This part carries water-based coolant round the spindle of a machining centre to four nozzles, 40 l/min at about 2 bar; 120 are needed a year. Take the spindle's axis and the head's underside as datum, with y to the rear. A stainless manifold behind the spindle has its flat front face at y = 170 mm and feeds through one socket, 22.1 mm in diameter and 15 mm deep, at x = 120 mm and 20 mm below the head. The nozzles have M10 x 1 threads, point down and sit at x = ±120 mm, y = 10 and 70 mm, at the socket's level. The spindle's flange, 190 mm in diameter, hangs 25 mm below the head and must stay clear.

The coolant enters at one point and leaves at four, two on each side of the spindle. One tube bent to a U does this without joints: 22 mm outside, 3 mm wall, stainless 304 to suit the coolant and the manifold it is welded to. The 16 mm bore carries 40 l/min at 3.3 m/s. The 3 mm wall takes the M10 x 1 threads directly, three turns each, so no bosses are needed.

Both bends lie in one plane with a 95 mm radius. They end at y = -25 mm, so all four holes fall on straight tube. The legs run 120 mm from the axis and pass the flange with 14 mm to spare.

The fed leg is 15 mm longer and stands in the socket. The other butts against the manifold's flat face, where the weld closes it. Only one leg is located, so the spread of the bent legs needn't be exact.

CAD program (FreeCAD, mm):

```python
"""Coolant ring, in the machine's coordinates: the spindle's axis is at x = 0, y = 790, and the head's underside at z = 1660."""

import FreeCAD as App
import Part
from FreeCAD import Vector

SPINDLE_Y = 790
TABLE_Z = 800
NOSE_Z = TABLE_Z + 742  # the head stands at the top of its travel
HEAD_Z = (NOSE_Z + 118, NOSE_Z + 368)
RING_X = 120
RING_Z = HEAD_Z[0] - 20
RING_D = 22
RING_WALL = 3
RING_BEND = 95
RING_SOCKET = 15
MANIFOLD_Y = (960, 1000)
BACK = Vector(0, 1, 0)
UP = Vector(0, 0, 1)
SIDES = (-1, 1)

NOZZLES = [(s * RING_X, y) for s in SIDES for y in (800, 860)]

rear, front = MANIFOLD_Y[0] + RING_SOCKET, SPINDLE_Y - RING_X
bend_x, bend_y = RING_X - RING_BEND, front + RING_BEND
start = Vector(-RING_X, MANIFOLD_Y[0], RING_Z)

path = Part.Wire([
    Part.makeLine(start, Vector(-RING_X, bend_y, RING_Z)),
    Part.makeCircle(RING_BEND, Vector(-bend_x, bend_y, RING_Z), UP, 180, 270),
    Part.makeLine(Vector(-bend_x, front, RING_Z), Vector(bend_x, front, RING_Z)),
    Part.makeCircle(RING_BEND, Vector(bend_x, bend_y, RING_Z), UP, 270, 360),
    Part.makeLine(Vector(RING_X, bend_y, RING_Z), Vector(RING_X, rear, RING_Z)),
])


def pipe(d):
    """Round rod bent along the path."""
    profile = Part.Wire([Part.makeCircle(d / 2, start, -BACK)])
    return path.makePipeShell([profile], True, False)


tube = pipe(RING_D).cut(pipe(RING_D - 2 * RING_WALL))
for x, y in NOZZLES:
    tube = tube.cut(Part.makeCylinder(10 / 2, RING_D, Vector(x, y, RING_Z - RING_D)))

result = tube
Part.show(result)
```
